It carries the blade motor of a robotic mower, slides up and down on two rods, and closes the sealed chassis from below.

Datum: the blade axis and the motor's seat, z up, y backward, in mm.
- Motor: 57 x 60, pilot 25, four M4 threads on a 19 radius, sealed by a 47 x 1.5 O-ring.
- Blade guard below, at z -14: four 3.5 mm screws on a 28 radius.
- Ball bushings 15 x 17, two on each 8 mm rod, at (±60, 43).
- Lift slider: two seats at (±31, 75), z 91, with 7.2 bores through floors whose undersides are at z 66. The carrier rests there and may rise 10, no more.
- A fixed 14 mm boss comes down at (0, 75) to z 92.
- Rod seats, fixed: the lower ones end at z 14, the upper ones are 14.5 mm bosses that come down to z 104. All heights here are with the lift at its top; it lowers the carrier by 40, until the bush housings land on the lower seats.
- Rubber bellows: cuff bore 71.4 at z 82 to 91, foot bore 76.

The lift pushes with 80 N. Wet grass below, dry above. 30,000 a year.

The rods run free only if the bushes stay in line, wet or dry. PBT with 30% glass hardly takes up water and holds its size, where nylon would swell. It is moulded.

A deep cup holds the motor on a 3 mm floor. It is 68 mm across at the bottom and widens by 1 degree of draft to fill the bellows' cuff, yet it passes the 76 mm foot. A hollow rim under the floor carries the guard's screws, and a groove round the motor's pilot takes the O-ring.

At the top a 3 mm plate spreads backward to the rods and the lift, stiffened by ribs. Each rod's housing holds its bushes 22 mm apart between centres. The bores are 15.2 mm, so the bushes can be bonded on a jig that lines them up.

Two posts pass down through the slider and end at z 56, 10 mm below its floors, so a washer there stops the float. An 18 mm hole clears the fixed boss.

The model, in FreeCAD:

```python
"""Motor carrier, with the lift at its top. The blade axis is x = y = 0; z counts from the ground, so the motor's seat lies at z = 99.
DECK_Y, RODS, LIFT_AT and FLOAT_POSTS count y from the mower's rear axle; on_deck moves them to the blade axis."""

import math
import FreeCAD as App
import Part
from FreeCAD import Vector

SIDES = (-1, 1)
CHASSIS_WALL = 3
DRAFT = 1
LEAST_DRAFT = 0.6
SMALL_PILOT = 2.3
PILOT = 2.8
BOSS = 8
O_GROOVE = 1.2
DECK_Y = -165
FLOAT = 10
CUP_D, CUP_Z, CUP_FLOOR, CARRIER_Z, MOTOR_SCREW_R, CUP_SCREW_R = 68, 85, 96, 190, 19, 28
RODS = [(s * 60, -122) for s in SIDES]
BUSH_Z = 153
LIFT_AT = (0, -90)
FLOAT_POSTS = [(s * 31, -90) for s in SIDES]
POCKET_Z = 165


def tan(degrees):
    return math.tan(math.radians(degrees))


def polar(radius, count, start=0):
    return [(radius * math.cos(a), radius * math.sin(a)) for a in (math.radians(start + k * 360 / count) for k in range(count))]


def both(half):
    """A whole outline or pattern from its +x half."""
    return [*half, *((-p[0], *p[1:]) for p in reversed(half) if p[0])]


def outline(corners, inset=0.0, z=0.0):
    """A closed wire through convex, counterclockwise corners (x, y, radius), moved inward by inset."""
    points, bends = [Vector(c[0], c[1], z) for c in corners], []
    for k, corner in enumerate(corners):
        u = (points[k] - points[k - 1]).normalize()
        v = (points[(k + 1) % len(points)] - points[k]).normalize()
        left, turn = Vector(-u.y - v.y, u.x + v.x, 0), math.atan2(u.cross(v).z, u.dot(v))
        p = points[k] + left * (inset / (1 + u.dot(v)))
        r = corner[2] - inset if corner[2] else 0
        reach = r * math.tan(turn / 2)
        left.normalize()
        bends.append((p - u * reach, p + left * (r / math.cos(turn / 2) - r), p + v * reach, r))
    edges = []
    for (a, m, b, r), following in zip(bends, [*bends[1:], bends[0]]):
        if r:
            edges.append(Part.Arc(a, m, b).toShape())
        edges.append(Part.LineSegment(b, following[0]).toShape())
    return Part.Wire(edges)


def block(corners, z0, z1, draft):
    """A prism that has the outline at z0 and narrows toward z1 by the draft."""
    return Part.makeLoft([outline(corners, 0, z0), outline(corners, abs(z1 - z0) * tan(draft), z1)], True, True)


def post(at, d, z0, z1, draft=0.0):
    """A round post or hole from z0 to z1: d across at z1, wider toward z0 by the draft."""
    base, way, length = Vector(at[0], at[1], z0), Vector(0, 0, 1 if z1 > z0 else -1), abs(z1 - z0)
    if draft:
        return Part.makeCone(d / 2 + length * tan(draft), d / 2, length, base, way)
    return Part.makeCylinder(d / 2, length, base, way)


def pilot(at, d, mouth, floor):
    """A drafted hole for a thread-forming screw, d across at its mouth."""
    depth = abs(floor - mouth)
    return post(at, d - 2 * depth * tan(LEAST_DRAFT), mouth + (mouth - floor) / depth, floor, LEAST_DRAFT)


def countersink(at, d, mouth, way, size=0.5):
    """The lead-in of a seat that runs up (way = 1) or down from its mouth."""
    return post(at, d - 2, mouth - way * 0.1, mouth + way * (size + 1), 45)


def rib(a, b, z0, z1, tip=1.8):
    """A drafted rib from a to b that grows from z0 to z1."""
    a, b = Vector(a[0], a[1], 0), Vector(b[0], b[1], 0)
    way = (b - a).normalize()
    side = Vector(-way.y, way.x, 0) * (tip / 2 + abs(z1 - z0) * tan(LEAST_DRAFT))
    return block([(p.x, p.y, 0) for p in (a - side, b - side, b + side, a + side)], z0, z1, LEAST_DRAFT)


def ring(inner, outer, z0, z1):
    return post((0, 0), outer, z0, z1).cut(post((0, 0), inner, z0 - 1, z1 + 1))


def on_deck(places):
    return [(x, y - DECK_Y) for x, y in places]


MOTOR_SCREWS = polar(MOTOR_SCREW_R, 4, 45)
POST_END, BUSH, MOTOR_RING = POCKET_Z - FLOAT, (8.02, 15, 17), 47  # bush: LM8S; ring: the bore of the motor's O-ring
BUSH_SEATS = (BUSH_Z + 0.5, CARRIER_Z + CHASSIS_WALL - BUSH[2] - 0.5)
CUP_SCREWS = polar(CUP_SCREW_R, 4)
MOTOR_FACE = CUP_FLOOR + CHASSIS_WALL

top, rods, posts, (screw,) = CARRIER_Z + CHASSIS_WALL, on_deck(RODS), on_deck(FLOAT_POSTS), on_deck([LIFT_AT])

carrier = block(both([(26, -42, 34), (72, 30, 14), (72, 54, 10), (40, 88, 10)]), top, CARRIER_Z, 2)
solids = [post((0, 0), CUP_D, CARRIER_Z + 1, CUP_Z, DRAFT)]
solids += [post(at, 20, CARRIER_Z + 1, BUSH_Z, LEAST_DRAFT) for at in rods]
solids += [post(at, 6.3, CARRIER_Z + 1, POST_END, LEAST_DRAFT) for at in posts]
solids += [rib((s * a, b), (s * c, d), top - 1, top + 6, 2) for s in SIDES for a, b, c, d in ((31, 17, 52, 35), (13, 33, 20, 84), (54, 52, 38, 70))]
carrier = carrier.multiFuse(solids).removeSplitter()

holes = [
    post((0, 0), CUP_D - 2 * CHASSIS_WALL, top + 8, MOTOR_FACE, DRAFT),
    post((0, 0), 25.2, CUP_Z - 1, MOTOR_FACE + 1),
    countersink((0, 0), 25.2, MOTOR_FACE, -1),
    post(screw, 18, CARRIER_Z - 1, top + 1),
]
holes.append(post((0, 0), CUP_D - 2 * CHASSIS_WALL, CUP_Z - 1, CUP_FLOOR, DRAFT).cut([post(at, BOSS, CUP_FLOOR + 1, CUP_Z - 2, DRAFT) for at in CUP_SCREWS]))
holes += [pilot(at, PILOT, CUP_Z, CUP_FLOOR) for at in CUP_SCREWS]
holes += [post(at, 4.5, CUP_Z - 1, MOTOR_FACE + 1) for at in MOTOR_SCREWS]
holes.append(ring(MOTOR_RING - 0.4, MOTOR_RING + 4, MOTOR_FACE - O_GROOVE, MOTOR_FACE + 1))
low, high = BUSH_SEATS[0] + BUSH[2], BUSH_SEATS[1]
for at in rods:
    holes += [
        post(at, BUSH[1] + 0.2, BUSH_Z - 1, low, LEAST_DRAFT),
        post(at, BUSH[1] + 0.2, top + 1, high, LEAST_DRAFT),
        post(at, 13.4, high + 1, low - 1, LEAST_DRAFT),
    ]
holes += [countersink(at, BUSH[1] + 0.5, z, way, 0.4) for at in rods for z, way in ((BUSH_Z, 1), (top, -1))]
for at in posts:
    holes += [pilot(at, SMALL_PILOT, POST_END, POST_END + 11), post(at, 2.8, top + 1, POST_END + 13, LEAST_DRAFT)]

result = carrier.cut(holes).removeSplitter()
Part.show(result)
```
